- Closes a robotic mower's electronics tub; carries its floating shell, console and camera. 6,000 a year.
- Datum: ground under the rear axle; x forward, z up, mm.
- Tub rim, z 195: sealing cord through (-72,±157), (44,±157), (66,±133), (128,±110), (405,±110), (454,±59). Screws, 3.9: (-82,±40), (-82,±116), (64,±152), (128,±122), (214,±120), (300,±122), (412,±120), (463,±56).
- Covers the caster trays, x 250–424, out to y ±180.
- Four shell posts, bases at (-22,±128,254) and (354,±89,222). Each has an 18 mm plunger reaching 21 below its base, read magnetically from inside, and 2.9 screws at x ±20. Pull: 72 N.
- Console and antenna: plane through z 290 at x 0, falling 4.5° forward; x -35 to 227, y ±56. Measured along the plane: 3.9 screws from below at (-19,±42.5), (52,±47), (120,±46), (188,±42); cables through a 20 mm hole at (110,0); lid opens 60° about a pin at 217, 8 above the plane, and its nose dips into the deck.
- Camera: underside z 247, 3.9 screws at (435,±51.5); tail on two dowels at (371,±40); cable through a 12 mm hole at (400,0), with a grommet.
- Main board's sockets reach z 236.
- Hung inside on 2.9 screws: satellite receiver, z 246, screws at (292,±34), (332,±34); two bump sensors at (22,±125), z 245.5; four lift sensors, one under each plunger, z 227.5 at the rear posts and 195.5 at the front.
- Two M4 rain electrodes through the deck at (45,67.5) and (45,78.5), on sealing washers.
- Snap-in vent, 12 mm bore.
- Hosed, IPX5; 0–50 °C.

Everything here stands on one sealed surface, so I make it one moulding. PC-ABS shrinks little and evenly, which keeps the long rim flat on its cord; at 6,000 a year the tool pays.

A 3 mm flange lies on the rim from z 195 to 198, with an ear at each screw. From it rise a dome for the console, a shoulder for the rear posts, and a platform and spine for the front posts and camera. All narrow upward by 2°, so the part draws straight.

The plungers run in wells that are closed at the bottom. The magnet is read through the plastic, and no moving part needs a seal. Small bosses beside each well take the post's two screws.

The camera's screws go into two blocks that rise to z 247, with blind holes 12 mm deep, so water can't follow the thread. Flat wings cover the caster trays, each with a 7 mm drain. The vent snaps into a level pad on the sloping deck.

CAD program (build123d, mm):

```python
"""Upper chassis."""

import math
from build123d import *

WALL = 3
DRAFT = 1
LEAST_DRAFT = 0.6
BOSS_D, PILOT_D, CLEAR_D, PILOT_DEPTH = 8.5, 3.1, 4.5, 12
SMALL_BOSS_D = 6.5
SMALL_PILOT_D = 2.3
POSTS = [(-22, -128, 254), (354, -89, 222)]
WELL_D = 19
WELL_DEPTH = 21
POST_SCREW_X = 20
SENSOR_SCREWS = [(-10, 18), (10, 18)]  # from the Hall element
SHELL_SENSORS = [(22, -125, POSTS[0][2], 8.5, 90), (*POSTS[1], 26.5, 180), (*POSTS[0], 26.5, 0)]  # for bump, front and rear lift: x, y, the roof over it, its depth under that, the way of its plug
RIM_Z = 195
SEAL_LINE = [(-72, -157, 22), (44, -157, 10), (66, -133, 30), (128, -110, 60), (405, -110, 32), (454, -59, 22)]
RIM_SCREWS = [(-82, -40), (-82, -116), (64, -152), (128, -122), (214, -120), (300, -122), (412, -120), (463, -56)]
WING = [(250, -113), (372, -180, 8), (398, -180, 10), (424, -118), (424, -95), (250, -95)]
DECK_Z, DECK_SLOPE, DOME_DRAFT = 290, 4.5, 2
DOME, DOME_NOSE_X = [(-55, -103, 45), (130, -109.5, 600), (276, -109.5, 28), (315, -58, 26), (380, -54)], 346
SHOULDER = [(-71, -156, 21), (28, -156, 30), (120, -92)]
PLATFORM = [(235, -108.5), (449, -108.5, 80)]
SPINE, SPINE_Z = [(320, -48), (452, -55, 9)], 232
DOME_EDGE, DOME_NOSE_EDGE, SHOULDER_EDGE, PLATFORM_EDGE, COVE, SPINE_COVE = 11, 5, 8, 4.5, 3, 4.5  # radii
WING_DRAIN, WING_SLOTS, WING_SLOT = (304, -130, 7), (343, -134, 9), (8, 3)  # (x, y, diameter); three slots on a circle, (x, y, radius)
SCOOP_END_U, SCOOP_W = 290, (33, 53)
WING_PIN = (402, -127, 16)
VENT, RAIN_AT, RAIN_PITCH, RAIN_DISH = (10, 73), (45, 73), 11, (14.4, 24.4, 1.2)
RECEIVER_X = 312
RECEIVER_SCREW = (20, 34)
RECEIVER_Z = 246
CONSOLE_SCREWS = [(-19, -42.5), (52, -47), (120, -46), (188, -42)]
LID_PIVOT = (217, 8)
LID_OPEN = 60
LID_APRON_FOOT = 7
CABLE_HOLE_U = 110
CABLE_HOLE_D = 20
CAMERA_TAIL_Z = 247
CAMERA_EAR = [(410, -41, 1), (425, -57.5, 3), (443, -57.5, 3), (448, -41, 1)]
CAMERA_SCREW = (435, -51.5)
CAMERA_CABLE_X = 400
COVER_SCREWS = [(x, -40) for x in (371, 436, 495)]
CAMERA_POST_D = 8
CAMERA_DOWEL_D = 4.6


def tan(degrees):
    return math.tan(math.radians(degrees))


def both(points):
    """Places on the right side, followed by the same on the left."""
    return [*points, *((p[0], -p[1], *p[2:]) for p in reversed(points))]


def oblong(length, width, radius, x=0, y=0):
    return [(x + i * length / 2, y + j * width / 2, radius) for i, j in ((-1, -1), (1, -1), (1, 1), (-1, 1))]


def hand(corners):
    """1 if the corners run counterclockwise, else -1."""
    return 1 if sum(a[0] * b[1] - a[1] * b[0] for a, b in zip(corners, [*corners[1:], corners[0]])) > 0 else -1


def outline(corners, plane=Plane.XY):
    """A face through the corners (u, v) or (u, v, radius)."""
    corners = corners[::hand(corners)]
    spots, runs = [Vector(c[0], c[1]) for c in corners], []
    for k, corner in enumerate(corners):
        here, radius = spots[k], corner[2] if len(corner) > 2 else 0
        back, on = (spots[k - 1] - here).normalized(), (spots[(k + 1) % len(spots)] - here).normalized()
        half = math.radians(back.get_angle(on)) / 2
        runs.append([here + back * (radius / math.tan(half)), here + (back + on).normalized() * (radius / math.sin(half) - radius), here + on * (radius / math.tan(half))] if radius > 0 else [here])
    edges = []
    for run, following in zip(runs, runs[1:] + runs[:1]):
        edges += [Edge.make_three_point_arc(*run)] if len(run) == 3 else []
        edges += [Edge.make_line(run[-1], following[0])] if (run[-1] - following[0]).length > 1e-6 else []
    return plane * Face(Wire(edges))


def inset(corners, by):
    """The same outline, moved inward."""
    spots = [Vector(c[0], c[1]) for c in corners]
    way, moved = hand(corners), []
    for k, corner in enumerate(corners):
        a, b = (spots[k] - spots[k - 1]).normalized(), (spots[(k + 1) % len(spots)] - spots[k]).normalized()
        spot = spots[k] + Vector(0, 0, way).cross(a + b) * (by / (1 + a.dot(b)))
        radius = corner[2] if len(corner) > 2 else 0
        moved.append((spot.X, spot.Y, radius and max(radius - by * math.copysign(1, way * a.cross(b).Z), 0.8)))
    return moved


def tapered(corners, z0, z1, draft=DRAFT, edge=0):
    """A drafted prism that has this outline at z0 and narrows toward z1, where its edge is rounded."""
    flip = 1 if z1 > z0 else -1
    body = Solid.extrude_taper(outline([(c[0], flip * c[1], *c[2:]) for c in corners]), (0, 0, abs(z1 - z0)), draft)
    if edge:
        body = body.fillet(edge, body.faces().sort_by(Axis.Z)[-1].edges())
    return Pos(0, 0, z0) * Rot(90 - 90 * flip, 0, 0) * body


def peg(x, y, d, z0, z1, draft=LEAST_DRAFT):
    """A drafted round boss or core pin from its root at z0 to its tip at z1, where it is d across."""
    return Solid.make_cone(d / 2 + abs(z1 - z0) * tan(draft), d / 2, abs(z1 - z0), Plane((x, y, z0), x_dir=(1, 0, 0), z_dir=(0, 0, z1 - z0)))


def pin(x, y, d, z0, z1):
    return Solid.make_cylinder(d / 2, abs(z1 - z0), Plane((x, y, min(z0, z1))))


def pilot(x, y, d, mouth, floor):
    """A cored hole for a thread-forming screw, which is d across where the thread bites."""
    return peg(x, y, d - 2 * (abs(floor - mouth) - 5) * tan(LEAST_DRAFT), mouth, floor)


def blended(body, other, radius):
    """The two as one, with a cove where they meet above their feet."""
    joined, near = body + other, lambda solid, point: solid.shell().distance_to(point) < 1e-3
    foot = joined.bounding_box().min.Z + 0.1
    return joined.fillet(radius, [e for e in joined.edges() if (e @ 0.5).Z > foot and near(body, e @ 0.5) and near(other, e @ 0.5)])


DECK = Plane((0, 0, DECK_Z), x_dir=(1, 0, -tan(DECK_SLOPE)), z_dir=(tan(DECK_SLOPE), 0, 1))
RECEIVER_SCREWS = [(RECEIVER_X + i * RECEIVER_SCREW[0], j * RECEIVER_SCREW[1]) for i in (-1, 1) for j in (-1, 1)]


def mirrored(corners):
    return [(c[0], -c[1], *c[2:]) for c in corners]


def toward(x, y, edge):
    """The frame of a screw whose x points to the nearest point of the edge."""
    way = edge.closest_points(Vector(x, y))[0] - Vector(x, y)
    return Pos(x, y) * Rot(0, 0, math.degrees(math.atan2(way.Y, way.X))), way.length


def rim_lug(x, y, z0, z1, edge):
    """An ear of the rim, from a screw to the edge."""
    facing, reach = toward(x, y, edge)
    return facing * tapered([(-5.5, -5.5, 5.4), (reach - 3, -7), (reach - 3, 7), (-5.5, 5.5, 5.4)], z0, z1, 3)


def sensor_place(x, y, roof, depth, turn):
    """A sensor board hangs face down."""
    return Pos(x, y, roof - depth) * Rot(0, 0, 90 - math.copysign(turn, y)) * Rot(180, 0, 0)


def chassis_dome(wall):
    """The upper chassis' outside, or with a wall its room: the dome under the deck, a shoulder for the rear posts, a platform for the front ones, and the camera's spine."""
    foot = RIM_Z + WALL - 2 * wall
    drafted = lambda corners, top, edge=0: tapered(inset(both(corners), wall - 2 * wall * tan(DOME_DRAFT)), foot, top - wall, DOME_DRAFT, edge and edge - wall)
    dome = drafted(DOME, DECK_Z + 15).split(DECK.offset(-wall), keep=Keep.BOTTOM)
    dome = dome.fillet(DOME_EDGE - wall, dome.faces().sort_by(Axis.Z)[-1].edges().sort_by(Axis.X)[:-1])
    dome = dome.split(Plane((DOME_NOSE_X - wall, 0, RIM_Z + WALL), z_dir=(1, 0, tan(DOME_DRAFT))), keep=Keep.BOTTOM)
    dome = dome.fillet(DOME_NOSE_EDGE - wall, dome.faces().sort_by(Axis.X)[-1].edges().sort_by(Axis.Z)[1:])
    front = blended(drafted(PLATFORM, POSTS[1][2], PLATFORM_EDGE), drafted(SPINE, SPINE_Z, PLATFORM_EDGE), SPINE_COVE + wall)
    return blended(blended(dome, drafted(SHOULDER, POSTS[0][2], SHOULDER_EDGE), COVE + wall), front, COVE)


def scoop(deeper):
    """The level dip in the deck that the lid's nose swings into; its rear wall is the lid's stop."""
    stop = DECK.location * Pos(LID_PIVOT[0], 0, LID_PIVOT[1]) * Rot(0, LID_OPEN, 0) * Pos(0, 0, LID_APRON_FOOT - LID_PIVOT[1])
    draft, end = 90 - LID_OPEN - DECK_SLOPE, DECK.from_local_coords((SCOOP_END_U, 0, 0))
    top, more = DECK.from_local_coords((LID_PIVOT[0], 0, 1)).Z, deeper / math.cos(math.radians(draft))
    start = stop.position.X + (stop.position.Z - top) * tan(draft)
    return tapered(both([(start - more, -SCOOP_W[0] - more - 3), (end.X + 8, -SCOOP_W[1] - more - 4)]), top, end.Z - deeper, draft)


def camera_blocks(wall):
    """The two blocks that the camera's ears lie on, or with a wall their room."""
    foot = POSTS[1][2] - 7 - wall
    return [tapered(inset(plan, wall + 0.4 - (CAMERA_TAIL_Z - foot) * tan(DRAFT)), foot, CAMERA_TAIL_Z - wall) for plan in (CAMERA_EAR, mirrored(CAMERA_EAR))]


def deck_pad(spot):
    """The top of a level pad on the sloping deck."""
    return tuple(DECK.from_local_coords((*spot, 1)))


RAIN_ELECTRODES = [tuple(Vector(deck_pad(RAIN_AT)) + (0, side * RAIN_PITCH / 2, 0)) for side in (-1, 1)]

seal_line, (slot_x, slot_y, slot_r) = outline(both(SEAL_LINE)).outer_wire(), WING_SLOTS
under_deck = lambda x: DECK_Z - x * tan(DECK_SLOPE) - WALL
pads, (rain_x, rain_y, rain_z), (dish_l, dish_w, dish_h) = [(*deck_pad(VENT), 18, 12)], deck_pad(RAIN_AT), RAIN_DISH
dish = oblong(dish_l, dish_w, 6, rain_x, rain_y)  # it gathers rain round both electrodes
hangers = [(*(sensor_place(*sensor) * Pos(screw)).position, sensor[2]) for sensor in both(SHELL_SENSORS) for screw in SENSOR_SCREWS]
seats = [
    *(peg(x, y, d, z - WALL, z, 20) for x, y, z, d, _ in pads), tapered(inset(dish, -3.8), rain_z - WALL, rain_z + dish_h, 20),
    *(peg(x, y, 4, RIM_Z + WALL, RIM_Z + WALL + high, 4) for x, y, high in both([WING_PIN])),
    *(peg(x, y, BOSS_D, CAMERA_TAIL_Z - 1, CAMERA_TAIL_Z - PILOT_DEPTH - 2) for x, y in both([CAMERA_SCREW])),
    *(part for x, y in both(COVER_SCREWS[:1]) for part in (peg(x, y, CAMERA_POST_D, SPINE_Z - 1, CAMERA_TAIL_Z, 2), peg(x, y, CAMERA_DOWEL_D - 0.8, CAMERA_TAIL_Z, CAMERA_TAIL_Z + 2.5, 3))),
    *(peg(x, y, SMALL_BOSS_D, under_deck(x) + 1.5, RECEIVER_Z) for x, y in RECEIVER_SCREWS),
    *(peg(x, y, WELL_D + 4.6, base - 1, base - WELL_DEPTH - 2) for x, y, base in both(POSTS)),  # closed wells for the plungers
    *(peg(x + dx, y, SMALL_BOSS_D, base - 1, base - 10) for x, y, base in both(POSTS) for dx in (-POST_SCREW_X, POST_SCREW_X)),
    *(peg(x, y, SMALL_BOSS_D, roof - 1, z) for x, y, z, roof in hangers),
]
holes = [
    *(pin(x, y, CLEAR_D, RIM_Z, RIM_Z + WALL) for x, y in both(RIM_SCREWS)),
    *(pin(x, y, d, RIM_Z, RIM_Z + WALL) for x, y, d in both([WING_DRAIN])),
    *(Pos(x, y) * Rot(0, 0, math.copysign(55, y) + 120 * k) * tapered(oblong(*WING_SLOT[::-1], 1.2, slot_r), RIM_Z + WALL, RIM_Z, 3) for x, y in both([(slot_x, slot_y)]) for k in range(3)),
    *(cut for x, y, z, d, bore in pads for cut in (peg(x, y, d, z - 6, z - WALL, 20), pin(x, y, bore, z - WALL, z))),
    tapered(dish, rain_z + dish_h, rain_z, 20), tapered(inset(dish, -1.8), rain_z - 6, rain_z - WALL, 20), *(pin(x, y, CLEAR_D, z - WALL, z) for x, y, z in RAIN_ELECTRODES),
    *(pilot(x, y, PILOT_D, CAMERA_TAIL_Z, CAMERA_TAIL_Z - PILOT_DEPTH) for x, y in both([CAMERA_SCREW])), pin(CAMERA_CABLE_X, 0, 12, SPINE_Z - WALL, SPINE_Z),
    *(peg(x, y, CAMERA_POST_D - 4.4, SPINE_Z - WALL, CAMERA_TAIL_Z - 1.5, 2) for x, y in both(COVER_SCREWS[:1])),
    *(pilot(x, y, SMALL_PILOT_D, RECEIVER_Z, under_deck(x)) for x, y in RECEIVER_SCREWS),
    *(peg(x, y, WELL_D - 0.4, base, base - WELL_DEPTH) for x, y, base in both(POSTS)),
    *(pilot(x + dx, y, SMALL_PILOT_D, base, base - 8) for x, y, base in both(POSTS) for dx in (-POST_SCREW_X, POST_SCREW_X)),
    *(pilot(x, y, SMALL_PILOT_D + 0.1, z, min(z + 22.5, roof - 1.4)) for x, y, z, roof in hangers),
    *(Pos(DECK.from_local_coords((u, v, -WALL / 2))) * pin(0, 0, d, -4, 4) for u, v, d in [*((u, v, CLEAR_D + 0.2) for u, v in both(CONSOLE_SCREWS)), (CABLE_HOLE_U, 0, CABLE_HOLE_D)]),
]
with BuildPart() as top:
    add([*(tapered(corners, RIM_Z, RIM_Z + WALL) for corners in (inset(both(SEAL_LINE), -5), WING, mirrored(WING))), *(rim_lug(x, y, RIM_Z, RIM_Z + WALL, seal_line) for x, y in both(RIM_SCREWS)),
         chassis_dome(0), *camera_blocks(0)])
    add([chassis_dome(WALL) - scoop(WALL), scoop(0), *camera_blocks(2.6)], mode=Mode.SUBTRACT)
    add(seats)
    add(holes, mode=Mode.SUBTRACT)

result = top.part
```
